Front frame of a folding screen, with a handle on its free edge.

Datum: the hinge axis; screen shut, face down; y to the rear, z up.
- Rail lips pass at x ±218.6. The shut screen rests on pads at z -5; nothing may rise above z 16.4.
- Back tray inside: x ±216.6, y -361.8 to 2.5; no front wall within x ±80. M3 threads at z 6: sides y -75, -25; front x ±92.
- Picture: 409.8 x 230.4, centred on y -220; the display's face is at z -2, with dust to be kept off.
- Five menu buttons: a strip 106 x 18, centred on (-74, -56).
- Handle: feet at y -363, M4 at x ±61, z 6. It takes 100 N.
- Hinge stacks: x ±141.6 to 165.6, 12 across. Fixed hinge leaves at x ±158 to 160 reach in to y -30.
- Leads at the rear, z 10, plugs fitted: grommet grooves 7 round at x -132, 22 x 7 at x -114.
- Annual need: 3,000.

The width is tight: 217.9 a side leaves 0.7 to the rail lips and 0.3 to the tray. Sheet steel, 1 mm DC01, gives thin walls that still hold screws. It is turret-punched, bent and powder-coated.

The window is 413 x 234, so about 1.7 shows round the picture. Between its edge and the display there are 2 mm for a strip of foam against dust.

Side and front flanges are 21 deep and cover the tray's edge completely. Countersunk M3 screws keep the outside flush. The handle's two M4 screws come from inside through the front flange, with a backing plate to spread the pull.

The rear flange is in three pieces, with gaps for the hinge stacks, and slots 5 wide in the face let the fixed leaves through. The two lead openings run out to the flange's edge, because the fitted plugs would not pass a closed hole.

The part in FreeCAD (millimetres):

```python
"""Bezel."""

import math

import FreeCAD as App
import Part
from FreeCAD import Vector

SIDES = (1, -1)  # right, left
BEND_R = 1
SUNK = {3: (3.4, 4.8), 4: (4.3, 6.4)}  # hole and head of the undercut countersunk screws
DECK_Z = 20
PAD_T = 2
PIVOT = Vector(0, 368, 27)
LID_T, LID_X, LID_Y, FACE_Z, BACK_Z = 1, 217.9, (-363, 4), DECK_Z + PAD_T - PIVOT.z, 16
WINDOW = (413, 234)
SCREEN_Y = -220
EDGE_Z, EDGE_SCREWS_Y, EDGE_SCREW_X = 6, (-75, -25), 92
MENU_AT = (-74, -56)
MENU_WINDOW = (106, 18)
HANDLE_SCREW_X = 61
HINGE_X = 158
LEAF_T = 2
SHAFT_L = 22
WASHER_T = 0.8
HEAD_T = 2
LID_LEAF_X = HINGE_X + LEAF_T + WASHER_T
HEAD_X = LID_LEAF_X + LEAF_T + WASHER_T
GROMMET_D, GROMMET_R = 7, 5
LID_GROMMETS = [(x, LID_Y[1], BACK_Z - LID_T - GROMMET_R) for x in (-114, -132)]  # video, earth
OVAL_L = 15  # the straight of the video lead's grommet


def block(x, y, z):
    size = [abs(b - a) for a, b in (x, y, z)]
    return Part.makeBox(*size, Vector(min(x), min(y), min(z)))


def flange(middle, inward, length, height, t=LID_T, r=BEND_R):
    """A right-angle bend and its upright leg; middle is the midpoint of the outer corner line."""
    o = r + t
    c = math.sqrt(0.5)
    inward = Vector(*inward)
    normal = inward.cross(Vector(0, 0, 1))
    start = Vector(*middle) - normal * (length / 2)

    def at(u, v):
        return start + inward * u + Vector(0, 0, v)

    profile = Part.Wire([
        Part.Arc(at(o, 0), at(o - o * c, o - o * c), at(0, o)).toShape(),
        Part.makeLine(at(0, o), at(0, height)),
        Part.makeLine(at(0, height), at(t, height)),
        Part.makeLine(at(t, height), at(t, o)),
        Part.Arc(at(t, o), at(o - r * c, o - r * c), at(o, t)).toShape(),
        Part.makeLine(at(o, t), at(o, 0)),
    ])
    return Part.Face(profile).extrude(normal * length)


def sunk_hole(at, inward, hole, head):
    """A screw hole through the sheet with a 90 degree countersink."""
    cylinder = Part.makeCylinder(hole / 2, LID_T, at, inward)
    return cylinder.fuse(Part.makeCone(head / 2, 0, head / 2, at, inward))


e, (top, end), depth = BEND_R + LID_T, LID_Y, BACK_Z - FACE_Z
notch = (HEAD_X - SHAFT_L - 1, HEAD_X + HEAD_T + 1.5)
face = (FACE_Z, FACE_Z + LID_T)

# Face with its windows and hinge notches
bezel = block((e - LID_X, LID_X - e), (top + e, end - e), face)
for (x, y), (w, h) in (((0, SCREEN_Y), WINDOW), (MENU_AT, MENU_WINDOW)):
    bezel = bezel.cut(block((x - w / 2, x + w / 2), (y - h / 2, y + h / 2), face))
for s in SIDES:
    bezel = bezel.cut(block([s * x for x in notch], (-7, end), face))
    bezel = bezel.cut(block((s * (HINGE_X - 1.3), s * (HINGE_X + 3.7)), (-32, end), face))

# Flanges; the top leg is lengthened to close the corners
bezel = bezel.fuse(flange((0, top, FACE_Z), (0, 1, 0), 2 * (LID_X - e), depth))
bezel = bezel.fuse(block((-LID_X, LID_X), (top, top + LID_T), (FACE_Z + e, BACK_Z)))
bezel = bezel.fuse(flange((0, end, FACE_Z), (0, -1, 0), 2 * notch[0], depth - 1.2))
for s in SIDES:
    bezel = bezel.fuse(
        flange((s * LID_X, (top + end) / 2, FACE_Z), (-s, 0, 0), end - top - 2 * e, depth)
    )
    bezel = bezel.fuse(
        flange(
            (s * (notch[1] + LID_X - e) / 2, end, FACE_Z),
            (0, -1, 0),
            LID_X - e - notch[1],
            depth - 1.2,
        )
    )
bezel = bezel.removeSplitter()

# Screw holes
for s in SIDES:
    for y in EDGE_SCREWS_Y:
        bezel = bezel.cut(sunk_hole(Vector(s * LID_X, y, EDGE_Z), Vector(-s, 0, 0), *SUNK[3]))
    bezel = bezel.cut(sunk_hole(Vector(s * EDGE_SCREW_X, top, EDGE_Z), Vector(0, 1, 0), *SUNK[3]))
    bezel = bezel.cut(
        Part.makeCylinder(4.3 / 2, LID_T, Vector(s * HANDLE_SCREW_X, top, EDGE_Z), Vector(0, 1, 0))
    )

# Grommet slots, open to the edge of the flange
r = GROMMET_D / 2
x, y, z = LID_GROMMETS[1]
bezel = bezel.cut(Part.makeCylinder(r, LID_T, Vector(x, y, z), Vector(0, -1, 0)))
bezel = bezel.cut(block((x - r, x + r), (y - LID_T, y), (z, BACK_Z)))
x, y, z = LID_GROMMETS[0]
c = r * math.sqrt(0.5)
left, right = x - OVAL_L / 2, x + OVAL_L / 2
oval = Part.Wire([
    Part.makeLine(Vector(left - r, y, BACK_Z), Vector(left - r, y, z)),
    Part.Arc(
        Vector(left - r, y, z), Vector(left - c, y, z - c), Vector(left, y, z - r)
    ).toShape(),
    Part.makeLine(Vector(left, y, z - r), Vector(right, y, z - r)),
    Part.Arc(
        Vector(right, y, z - r), Vector(right + c, y, z - c), Vector(right + r, y, z)
    ).toShape(),
    Part.makeLine(Vector(right + r, y, z), Vector(right + r, y, BACK_Z)),
    Part.makeLine(Vector(right + r, y, BACK_Z), Vector(left - r, y, BACK_Z)),
])
bezel = bezel.cut(Part.Face(oval).extrude(Vector(0, -LID_T, 0)))

result = bezel.removeSplitter()
Part.show(result)
```
